A sprocket shaft leaves the dry hull of a pipe crawler through its side wall. This housing holds the shaft's bearings and seals. Distances are from the hull's outer face, outward positive.

- Wall: 13 mm thick with a 28 H7 bore. Behind it a gearbox mount has the same bore, and this part must centre it.
- Shaft: 15 mm. Its collar is at −13, facing out, and its circlip groove begins at +4. Behind the collar its head, 25 mm across, reaches to −14, and a 27 mm coupling ring turns in the mount's bore, up to −16. Shaft and inner bearing go in from inside.
- Bearings: two of 15 x 24 x 5. Lip seals: one 15 x 22 x 5, and outermost one 15 x 26 x 5.
- The sprocket starts at +12. Its chain pulls with 115 N at +13.25 and comes in to radius 17.5.
- Two screw heads in 7.5 mm recesses, 19.85 mm from the axis at 49 degrees either side of the horizontal, must stay within reach.
- Sewage, 5 m deep. 40 a year.

Nearly everything here is round and on one axis, so I turn it from 6061-T6 as a cartridge and anodise it. Only the flange's ears are milled. The 27.95 mm pilot fills the wall and reaches 2.5 mm past it, into the mount's bore. An O-ring in a groove of the pilot seals it.

The bearings' middles lie at −10.5 and +1.5. The pull therefore puts 115 × 23.75 / 12 = 228 N on the outer one and 113 N on the inner one. From inside come the first bearing's seat, a 1 mm web, the 22 mm seal seat, the second bearing's seat and the 26 mm seal seat. The bore steps up outward from the web, so each piece passes the next one's seat. Web and step hold the bearings apart, against collar and circlip.

The neck is 30 mm across, inside the chain, and ends at 11 mm, 1 mm short of the sprocket. The flange has two ears on the horizontal, and a 32 mm waist that just clears the recesses.

CAD program (build123d, mm):

```python
"""Bearing housing. A cartridge through the wall, with z = 0 on the hull's side. From the inside: bearing, web, seal, bearing, seal; the bearings' seats are H7."""

import math
from build123d import *

WIDTH = 72
CLAD_T = 0.5
HALF = WIDTH / 2 - CLAD_T
CLEAR = {3: 3.4, 4: 4.3, 5: 5.5, 6: 6.4, 8: 8.5}  # clearance holes
LEAD_IN, EDGE = 0.5, 0.3  # chamfers of seats, and of small parts
PIT_W = 45
GROOVE_W = 2
GROOVE_DEEP = 1.15
WALL_X, NEST_D = PIT_W / 2, 28  # the wall's inner face, measured from the crawler's middle like every _X here but HOUSING_EAR_X, which counts from the shaft's axis, and the H7 bore through wall and gearbox mount that takes this housing
SEAL_GAP = 1
DRIVE_BEARING, SHAFT_SEAL, OUTER_SEAL = (15, 24, 5), (15, 22, 5), (15, 26, 5)  # 6802, and the two pressure lip seals
HOUSING_T, HOUSING_NECK, HOUSING_WEB, HOUSING_BORE, HOUSING_NOSE, HOUSING_MOUTH = 3, 30, 1, 20, 2.5, 25.6
HOUSING_WAIST, HOUSING_EAR_X, HOUSING_EAR_D = 32, 18.5, 8  # its flange leaves the gearbox's screws free
HOUSING_RING_X = 31
CLIP_T = 1
SHAFT_SEAL_X = WALL_X + DRIVE_BEARING[2] + HOUSING_WEB
DRIVE_BEARING_XS = (WALL_X, SHAFT_SEAL_X + SHAFT_SEAL[2] + SEAL_GAP)
CIRCLIP_X = DRIVE_BEARING_XS[1] + DRIVE_BEARING[2]
OUTER_SEAL_X = CIRCLIP_X + CLIP_T + LEAD_IN
HOUSING_SCREWS = [(s * HOUSING_EAR_X, 0) for s in (1, -1)]


def polar(r, angle):
    return r * math.cos(math.radians(angle)), r * math.sin(math.radians(angle))


def turned(*points):
    """A solid of revolution about z from the (radius, z) corners of its half section."""
    with BuildPart() as solid:
        with BuildSketch(Plane.XZ):
            Polygon(*points, align=None)
        revolve(axis=Axis.Z)
    return solid.part


def ring(bore, outside, low, high):
    return turned((bore / 2, low), (outside / 2, low), (outside / 2, high), (bore / 2, high))


def flange_outline(waist, ear_x, ear_d):
    """Two ears, joined to a round waist by tangents."""
    lean = math.degrees(math.acos((waist - ear_d) / 2 / ear_x))
    (cx, cy), (ex, ey) = polar(waist / 2, lean), polar(ear_d / 2, lean)
    with BuildSketch() as outline:
        with BuildLine():
            for s in (1, -1):
                ThreePointArc((-s * cx, s * cy), (0, s * waist / 2), (s * cx, s * cy))
                Line((s * cx, s * cy), (s * (ear_x + ex), s * ey))
                ThreePointArc((s * (ear_x + ex), s * ey), (s * (ear_x + ear_d / 2), 0), (s * (ear_x + ex), -s * ey))
                Line((s * (ear_x + ex), -s * ey), (s * cx, -s * cy))
        make_face()
    return outline.sketch


HOUSING_PILOT, HOUSING_GROOVE, HOUSING_L = NEST_D - 0.05, NEST_D - 2 * GROOVE_DEEP, OUTER_SEAL_X + OUTER_SEAL[2] + LEAD_IN - HALF
HOUSING_TIP, HOUSING_RING_AT = WALL_X - HOUSING_NOSE - HALF, HOUSING_RING_X - HALF


def housing_bores():
    """The steps of the housing's bore, from its nose inward and from its neck inward; the web lies between the two."""
    seat, seal, outer = DRIVE_BEARING[1] / 2, SHAFT_SEAL[1] / 2, OUTER_SEAL[1] / 2
    first, second, step, web = (x - HALF for x in (*DRIVE_BEARING_XS, OUTER_SEAL_X, SHAFT_SEAL_X))
    return ([(HOUSING_MOUTH / 2, HOUSING_TIP), (HOUSING_MOUTH / 2, first), (seat + EDGE, first), (seat, first + EDGE), (seat, web - HOUSING_WEB)],
            [(outer + LEAD_IN, HOUSING_L), (outer, HOUSING_L - LEAD_IN), (outer, step), (seat + EDGE, step), (seat, step - EDGE), (seat, second),
             (seal + EDGE, second), (seal, second - EDGE), (seal, web)])


bore, pilot, neck, (inner, outer) = HOUSING_BORE / 2, HOUSING_PILOT / 2, HOUSING_NECK / 2, housing_bores()
with BuildPart() as housing:
    extrude(flange_outline(HOUSING_WAIST, HOUSING_EAR_X, HOUSING_EAR_D), HOUSING_T, dir=(0, 0, 1))
    Hole(pilot)
    with Locations(*HOUSING_SCREWS):
        Hole(CLEAR[3] / 2)
    add(turned((pilot - LEAD_IN, HOUSING_TIP), (pilot, HOUSING_TIP + LEAD_IN), (pilot, 0), (neck, 0), (neck, HOUSING_L - LEAD_IN), (neck - LEAD_IN, HOUSING_L),
               *outer, (bore, outer[-1][1]), (bore, inner[-1][1]), *reversed(inner)))
    add(ring(HOUSING_GROOVE, NEST_D, HOUSING_RING_AT - GROOVE_W / 2, HOUSING_RING_AT + GROOVE_W / 2), mode=Mode.SUBTRACT)

result = housing.part
```
